Design the tub that collects dirt in a robot vacuum and lifts straight out. 30,000 a year. Datum: bay floor, centre of the inlet duct's face; y rearward, z up.
- Bay: 167.6 wide at its floor, rear wall at y 65, walls 47.5 high. Two ribs on the rear wall, at x ±60, stand out to y 63.9 at the floor, lean back by 1° and hold the tub forward against the duct's foam.
- Inlet duct: 84 × 14, centre z 24.5, with 5.5 mm foam to squeeze to about 4.
- Fan inlet: 26 bore at y 68.2, z 27.5, with 5 mm foam to squeeze to about 4.
- Cover: underside z 61.5, with 3 mm foam to squeeze to 2. Its two hooks, 14 wide, grip at the ends below z 51.5. Two finger wells, each 25 × 31, hang from it to z 45.7, ahead of the cartridge.
- Filter cartridge: 161 × 56 × 14 without its foam, 159 wide at its foot, front face at y 43.7, put in from above. Two keys, 3 mm deep, stand on its rear at x ±74.5.
- Inlet flap: 0.5 mm rubber, 90 × 24, glued inside the tub's front wall above the inlet. The air lifts it.
- A switch lever, its free tip at (74.8, 68.1, 32.5), must feel the tub through a 4.6 mm slot in the rear wall at x 74, open from z 16.5 up. It trips at 1.5 mm of its 4 mm stroke.

It holds 0.25 L at 1 kPa suction. Users must see the dirt, can't fit it backwards, and knock it out on bins.

Users look into it and knock it about, so it is moulded in clear polycarbonate with 2 mm walls. Polycarbonate cracks from sharp inside corners when it is knocked, so the room's floor edges are rounded by 1 mm, and its rear corners by 1.2 mm at the floor and 2.2 mm at the top. The roots of the tub's ribs, two ahead of the cartridge and one on the rear, are still drawn sharp; they must be rounded by 0.5 mm before the mould is made. Suction loads the front wall with about 0.01 m² × 1 kPa = 10 N, which is little.

The foam seals decide the shape. All walls lean in by 1° towards the floor, the lower edges are rounded by 3 mm and the inlet's edge is bevelled, so the tub slides in past the foam. The lean spares the two foams only 0.9 mm together as the foot passes them, so about 1.6 of the 2.5 mm of squeeze is there from the start, and the tub must be pushed down against the rub. On top, a bead 1.2 mm wide presses the cover's foam; a narrow line needs less force than a full rim. A small flange below it has a thicker pad at each end for the cover's hooks.

Inside, the room narrows by 4.5 mm a side behind the cartridge, which gives a shoulder that holds it against the suction. A shoulder that was solid out to the tub's rear corner would be nearly 5 mm thick, and would sink and hold bubbles. So the outside steps in there by the same 4.5 mm, from 2 mm behind the shoulder and up to the flange, and the wall stays 2 mm, or about 3 mm where it turns a corner. Each step's inner corner is rounded by at least 1 mm; its short lower edges are left square, as they pass no foam.

Ribs hold the cartridge's front. Their draft leans them away from the side walls: if they reached only 1.2 mm into the walls at the floor, their top 5 mm would stand up to 0.15 mm clear, a gap too thin for the mould's steel. So they run on into the walls over their whole height. Ahead of the cartridge remain about 0.33 L, less than 0.1 L of it below the inlet's sill; the flap keeps the rest in when the tub is lifted out.

A rib at x 74 on the rear fits the slot one way round only, and presses the switch's lever by 3.6 mm. Slides form the two ports.

CAD program (CadQuery, mm):

```python
"""Dust bin. The brief's datum lies at (0, 32.3, 13.5) here."""

import math
import cadquery as cq

WALL = 2.5
RIB = 2
DRAFT = 0.6
FLOOR = 11
BASE = FLOOR + WALL  # top of the chassis floor
LEVER_W = 4
DUCT_W, DUCT_Z = 84, (31, 45)
BIN_X, BIN_Y, BIN_TOP, BIN_LEAN, BIN_FLANGE = 84, (35.5, 97), 73, 1, 1.5
BIN_MID = sum(BIN_Y) / 2
CATCH_Z = 65
CATCH_W = 14
BIN_RIM, BEAD_W = BIN_TOP - 1.5, 1.2  # only a narrow bead on the rim presses the cover's gasket
KEY_RIB_X, KEY_RIB_Y, KEY_RIB_Z, BIN_SWITCH_Z = 74, 104, (31, 43), 46  # the rib that lets the bin in one way only, and presses its switch
FRAME_Y = 76
FRAME_DEPTH = 14
MESH_T = 0.3
FILTER_KEY_X = 74.5
FAN_Z = 41
INLET_D = 26
SIDES = (1, -1)


def tan(angle):
    return math.tan(math.radians(angle))


def rounded(width, length, radius):
    return cq.Sketch().rect(width, length).vertices().fillet(radius)


def duct(y, depth, grow=0, taper=0):
    """The duct's outline, extruded from y towards the back, or to the front if depth is negative."""
    outline = rounded(DUCT_W + 2 * grow, DUCT_Z[1] - DUCT_Z[0] + 2 * grow, 3 + grow)
    return cq.Workplane("XZ", origin=(0, y, sum(DUCT_Z) / 2)).placeSketch(outline).extrude(-depth, taper=taper)


def bin_block(grow, z0, z1, taper=0):
    """The bin's plan, extruded from z0 to z1."""
    plan = rounded(2 * (BIN_X + grow), BIN_Y[1] - BIN_Y[0] + 2 * grow, 7 + grow)
    return cq.Workplane("XY", origin=(0, BIN_MID, z0)).placeSketch(plan).extrude(z1 - z0, taper=taper)


def bin_face(z):
    """How far the bin's walls have leaned in, at a height."""
    return (BIN_TOP - z) * tan(BIN_LEAN)


# The inlet, bevelled so that it slides past the mouth's gasket, and the outlet
inlet = (
    duct(BIN_Y[0], -40, RIB)
    .union(duct(BIN_Y[0], RIB, RIB, taper=45))
    .union(duct(BIN_Y[0] + RIB, 4 - RIB))
)
outlet = cq.Workplane("XZ", origin=(0, BIN_Y[1] - 4, FAN_Z)).circle((INLET_D + 2) / 2).extrude(-44)

inner, seat = BIN_X - RIB, FRAME_Y + FRAME_DEPTH + 0.2 + bin_face(BASE)
narrow = inner - 4.5  # half the room's width behind the filter frame
corner = 1.2 + bin_face(BASE + RIB)  # radius of the room's rear corners, which the lean brings down to 1.2 at the floor

key_y = (BIN_Y[1] - 3, KEY_RIB_Y + (BIN_RIM - BIN_SWITCH_Z - LEVER_W / 2) * tan(DRAFT))
ramp = [(BIN_Y[1] + 1.5, KEY_RIB_Z[0]), (KEY_RIB_Y, KEY_RIB_Z[1]), (KEY_RIB_Y + 1, KEY_RIB_Z[1]), (KEY_RIB_Y + 1, KEY_RIB_Z[0])]
key = (
    cq.Workplane("XY", origin=(KEY_RIB_X, sum(key_y) / 2, BIN_RIM))
    .rect(2.6, key_y[1] - key_y[0])
    .extrude(KEY_RIB_Z[0] - BIN_RIM, taper=DRAFT)
    .cut(cq.Workplane("YZ").polyline(ramp).close().extrude(BIN_X))
)

# The room narrows behind the filter frame, which rests on the shoulders
front, back = BIN_Y[0] + RIB, BIN_Y[1] - RIB
plan = (
    cq.Sketch()
    .polygon([
        (-inner, front), (inner, front), (inner, seat), (narrow, seat), (narrow, back),
        (-narrow, back), (-narrow, seat), (-inner, seat), (-inner, front),
    ])
    .vertices(">Y or (>>Y[-2] and (>X or <X))")
    .fillet(corner)
    .reset()
    .vertices(cq.selectors.BoxSelector((-narrow - 0.1, seat - 0.1, -1), (narrow + 0.1, seat + 0.1, 1)))
    .fillet(0.5)
    .reset()
    .vertices("<Y")
    .fillet(5)
    .reset()
)
room = (
    cq.Workplane("XY", origin=(0, 0, BIN_TOP))
    .placeSketch(plan)
    .extrude(BASE + RIB - BIN_TOP, taper=BIN_LEAN)
    .faces("<Z")
    .edges()
    .fillet(1)  # a sharp edge would crack when the bin is knocked out
)
# A rib on each side, left standing out of the wall, holds the frame's front, and bars the keys of one that is turned round
rib_x, rib_y = (FILTER_KEY_X - 2, BIN_X), (FRAME_Y - MESH_T - 2.4, FRAME_Y - MESH_T - 0.1)
room = room.cut(
    cq.Workplane("XY", origin=(0, 0, BASE))
    .pushPoints([(s * sum(rib_x) / 2, sum(rib_y) / 2) for s in SIDES])
    .rect(rib_x[1] - rib_x[0], rib_y[1] - rib_y[0])
    .extrude(BIN_TOP - 9 - BASE, taper=DRAFT)
)

tub = (
    bin_block(-bin_face(BIN_RIM), BIN_RIM, BASE, taper=BIN_LEAN)
    .faces("<Z")
    .edges()
    .fillet(3)  # leads it in past the gaskets
)
# The outside steps in behind the room's shoulders, so that they are walls and not posts
step_x, step_y = (narrow + RIB, BIN_X + 5), (seat + RIB, BIN_Y[1] + 5)
tub = tub.cut(
    cq.Workplane("XY", origin=(0, 0, BIN_TOP))
    .pushPoints([(s * sum(step_x) / 2, sum(step_y) / 2) for s in SIDES])
    .placeSketch(rounded(step_x[1] - step_x[0], step_y[1] - step_y[0], 1))
    .extrude(FLOOR - BIN_TOP, taper=-BIN_LEAN)
)
bead = bin_block(BEAD_W - RIB, BIN_RIM, BIN_TOP).cut(bin_block(-RIB - 0.4, BIN_RIM, BIN_TOP))  # the room trims it to its width
catches = (
    cq.Workplane("XY", origin=(0, BIN_MID, BIN_RIM))
    .rect(2 * (BIN_X + BIN_FLANGE), CATCH_W + 2)
    .extrude(CATCH_Z - BIN_RIM, taper=DRAFT)
)
tub = (
    tub.union(bin_block(BIN_FLANGE, BIN_RIM - RIB, BIN_RIM))
    .union(bead)
    .union(catches)
    .union(key)
    .cut(room)
    .cut(inlet)
    .cut(outlet)
)

result = tub
```
